- Job: gives the single screw at the heel of a sheet-metal foot cover something to hold in. The cover hides the anchors of an outdoor payment terminal.
- Datum: top of the 6 mm steel foot plate, and the inner face of the cover's rear wall. The plate's edge stops 2 mm short of that wall.
- Screw: M4 x 10, level, on the foot's centreline, 11 mm above the plate. The cover is 1.5 mm thick with a 5.5 mm hole.
- Room: 20 mm high at the wall; the leg's column starts 43 mm in front of it.
- Load: keeps a cover of about 1 kg from being lifted or kicked off. It carries none of the terminal's weight.
- The screw is driven from outside, with no access behind.
- Wet floor, road dirt.
- 600 a year.

The screw needs a fixed thread behind a wall that nobody can reach, so I use a small angle with a pressed-in nut. It is laser-cut from 2 mm DC01, folded once, welded to the foot plate and powder-coated with the leg.

The foot is 20 mm long and 30 mm wide, which leaves length to weld along the plate. The upright is 19 mm high, inside the 20 mm of room. Its 5.4 mm hole, 11 mm up, takes a self-clinching M4 nut. A thread cut in the 2 mm sheet would have fewer than three turns.

The nut's body is 7.9 mm across, so it ends 3 mm above the start of the bend and 4 mm below the top edge. The upright's outer face lies on the cover's wall, so the screw pulls the two together without bending the cover.

The part in FreeCAD (millimetres):

```python
"""Foot lug. Takes the screw at the heel of the foot cover"""

import math
import FreeCAD as App
import Part
from FreeCAD import Vector

T2 = 2
T6 = 6
CLINCH_HOLE = {3: 4.2, 4: 5.4, 5: 6.4}  # seats of self-clinching nuts, and of M3 standoffs
FOOT_LUG_W, FOOT_LUG_H, FOOT_SCREW_Z = 30, 19, 17
RAIL_FOOT = 20
X, Y, Z = Vector(1, 0, 0), Vector(0, 1, 0), Vector(0, 0, 1)


def angle_section(t, length, w, h):
    """An L-section along x, with its outer corner on the axis: w along y, h along z."""
    r = 2 * t  # outside radius of the bend, t inside

    def point(y, z):
        return Vector(-length / 2, y, z)

    def bend(radius):
        """The middle of the bend's arc at a radius."""
        d = r - radius * math.sqrt(0.5)
        return point(d, d)

    outline = Part.Wire([
        Part.LineSegment(point(w, 0), point(w, t)).toShape(),
        Part.LineSegment(point(w, t), point(r, t)).toShape(),
        Part.Arc(point(r, t), bend(r - t), point(t, r)).toShape(),
        Part.LineSegment(point(t, r), point(t, h)).toShape(),
        Part.LineSegment(point(t, h), point(0, h)).toShape(),
        Part.LineSegment(point(0, h), point(0, r)).toShape(),
        Part.Arc(point(0, r), bend(r), point(r, 0)).toShape(),
        Part.LineSegment(point(r, 0), point(w, 0)).toShape(),
    ])
    return Part.Face(outline).extrude(X * length)


lug = angle_section(T2, FOOT_LUG_W, RAIL_FOOT, FOOT_LUG_H)
lug = lug.cut(Part.makeCylinder(CLINCH_HOLE[4] / 2, 2 * T2, Vector(0, -T2, FOOT_SCREW_Z - T6), Y))

result = lug
Part.show(result)
```
